- Closes the underside of a spraying drone's nose, below the electronics tray.
- Datum: the front edge of the tray's flat underside, on the centre plane; x sideways, y forward, z up.
- Tray: 252 mm wide, M3 threads at (±80, -32) and (±80, -89).
- Upper cover: meets this one at z = 45. Two 2.9 mm tapping screws go up into it at (±165, -34).
- Openings are needed for:
  - a tilting camera under the front, x = ±38, y up to 37;
  - floodlamps 34 mm wide at x = ±157, from z = -1 upward;
  - two 19 mm camera eyes at x = ±56, z = 45;
  - the arm hinges, outside x = ±175 and behind y = -71, above z = 6.
- Behind: the frame crosses z = 0 at y = -128, leaning 10° back at the top; leg clamps stand 21 mm ahead of it.
- Rotor tips sweep circles of 690 mm radius about (±895, 211), above and below this level.
- Sun, rain, chemicals; 30,000 a year.

This is a tray-shaped shell with a 2.5 mm wall, moulded in ASA because it holds its colour and toughness in sunlight.

Its sides stand at x = ±192 and its front corners are cut back, so the rotor tips pass more than 40 mm away. Only the middle, 152 mm wide, runs further forward as a chin over the camera eyes. The rear edge lies 22 mm ahead of the frame and follows its lean, which clears the leg clamps.

Four short towers rise from the floor to the tray and carry the cover. Two hollow towers, 54 mm high, bring the tapping screws up to the seam, so short screws reach the upper cover from below and no head shows on top.

The lamp, eye and hinge openings all start at the seam, and the tilting camera has an 80 mm wide opening in the floor. All of them open in the mould's direction, so it needs no slides for them.

CAD program (CadQuery, mm):

```python
"""Lower nose cover, drawn in the drone's coordinates: the brief's datum lies at (0, 404, 450), with the same axes."""

import math
import cadquery as cq

UP, DOWN, SIDES = (0, 0, 1), (0, 0, -1), (1, -1)
WALL = 2.5
BLEND = WALL / 2
FRONT_HINGE = cq.Vector(216, 255, 490)
REAR_HINGE = cq.Vector(216, -324, 580)
BOLT_BACKS = (0, 26)
FRAME_OVER = 26
RAKE = 10
NOSE_SEAM = 495
NOSE_FLOOR = 441
NOSE_LOWER = [((192, 0, 495), (1, 0, -0.06)), ((0, 422, 495), (0, 1, -0.12)), ((182, 422, 495), (1, 0.3, -0.1)), ((0, 0, NOSE_FLOOR), DOWN),
              ((0, 240, 0), (0, -1, 0)), ((0, 0, 520), UP)]
NOSE_CHIN = [((76, 0, 495), (1, 0, -0.2)), ((0, 452, 495), (0, 1, -0.12)), ((0, 0, 434), DOWN), ((0, 392, 434), (0, -1, -0.5)), ((0, 0, 516), UP)]
NOSE_SCREWS, NOSE_POSTS = [(x * 165, 370) for x in SIDES], [(x * 80, y) for x in SIDES for y in (315, 372)]
TRAY_Z = 450
LAMP_X = 157
STEREO_BASE = 112


def post(at, z0, z1, d, draft=1):
    """A round bar from z0 down to z1, d across at its top, that widens by the draft."""
    height = z0 - z1
    foot = d / 2 + height * math.tan(math.radians(draft))
    return cq.Workplane(obj=cq.Solid.makeCone(d / 2, foot, height, cq.Vector(*at, z0), cq.Vector(*DOWN)))


def pocket(x, y, length, width, z0, z1, r=0):
    """A rectangle at z0, extruded down to z1 and narrowing by 3 degrees."""
    outline = cq.Sketch().rect(length, width)
    if r:
        outline = outline.vertices().fillet(r).reset()
    return cq.Workplane(cq.Plane((x, y, z0), (1, 0, 0), DOWN)).placeSketch(outline).extrude(z0 - z1, taper=3)


def beyond(point, normal):
    """All that lies past a plane."""
    return cq.Workplane(cq.Plane(point, None, normal)).box(4000, 4000, 2000, centered=(True, True, False))


def faceted(facets, r, inset=0):
    """A body symmetric in x within flat facets, its edges rounded to r; with inset, the room inside such a wall."""
    core = cq.Workplane("XY").box(1800, 1800, 1800)
    for (x, y, z), (u, v, w) in facets:
        for side in SIDES if u else (1,):
            normal = cq.Vector(side * u, v, w).normalized()
            core = core.cut(beyond(cq.Vector(side * x, y, z) - normal * r, normal))
    shells = core.solids().shell(r - inset).shells().vals()
    outer = max(shells, key=lambda s: s.BoundingBox().DiagonalLength)
    return cq.Workplane(obj=cq.Solid.makeSolid(outer))


def round_joints(joined, body, parts, r):
    """Round a solid to r along the edges where a body and its parts meet."""
    skins = [cq.Compound.makeCompound(body.shells().vals()),
             cq.Compound.makeCompound([s for part in parts for s in part.shells().vals()])]

    def on_both(edge):
        middle = cq.Vertex.makeVertex(*edge.positionAt(0.5).toTuple())
        return all(middle.distance(skin) < 0.01 for skin in skins)

    return joined.edges().filter(on_both).fillet(r)


def nose_body(inset):
    lower, chin = faceted(NOSE_LOWER, 7, inset), faceted(NOSE_CHIN, 7, inset)
    return round_joints(lower.union(chin), lower, [chin], BLEND + inset)


# Hollow towers that bring a screw's head up to its seat
seats = [(at, NOSE_SEAM) for at in NOSE_SCREWS] + [(at, TRAY_Z) for at in NOSE_POSTS]
towers = [post(at, seat, seat - 90, 10.6) for at, seat in seats]

room = nose_body(WALL)
left = room
for tower in towers:
    left = left.cut(tower)
left = round_joints(left, room, towers, BLEND)

# The plane outside the front end frame, looking at the tank
amid_bolts = FRONT_HINGE + (REAR_HINGE - FRONT_HINGE).normalized() * (sum(BOLT_BACKS) / len(BOLT_BACKS))
to_tank = cq.Vector(0, -math.cos(math.radians(RAKE)), -math.sin(math.radians(RAKE)))
frame_point = amid_bolts - to_tank * (FRAME_OVER + 22)

cover = (
    nose_body(0)
    .cut(left)
    .cut(beyond((0, 0, NOSE_SEAM), UP))
    .cut(beyond(frame_point, to_tank))
)

# From the seam: for the forks and the floodlamps
for side in SIDES:
    cover = cover.cut(pocket(side * 200, 268, 50, 130, NOSE_SEAM, 456))
    cover = cover.cut(pocket(side * LAMP_X, 422, 41, 40, NOSE_SEAM, 447))

# The stereo camera's two eyes
eyes = (
    cq.Workplane("XZ", origin=(0, 440, NOSE_SEAM))
    .pushPoints([(side * STEREO_BASE / 2, 0) for side in SIDES])
    .circle(21 / 2)
    .extrude(-20)
)
cover = cover.cut(eyes)

# The gimbal's opening through the floor
cover = cover.cut(pocket(0, 419.5, 82, 49, 450, 430, 2))

# Wells are sunk from outside
for at, seat in seats:
    cover = cover.cut(post(at, seat - WALL, seat - 90, 6.6))
    cover = cover.cut(cq.Workplane("XY", origin=(*at, seat)).circle(3.3 / 2).extrude(-WALL))

result = cover
```
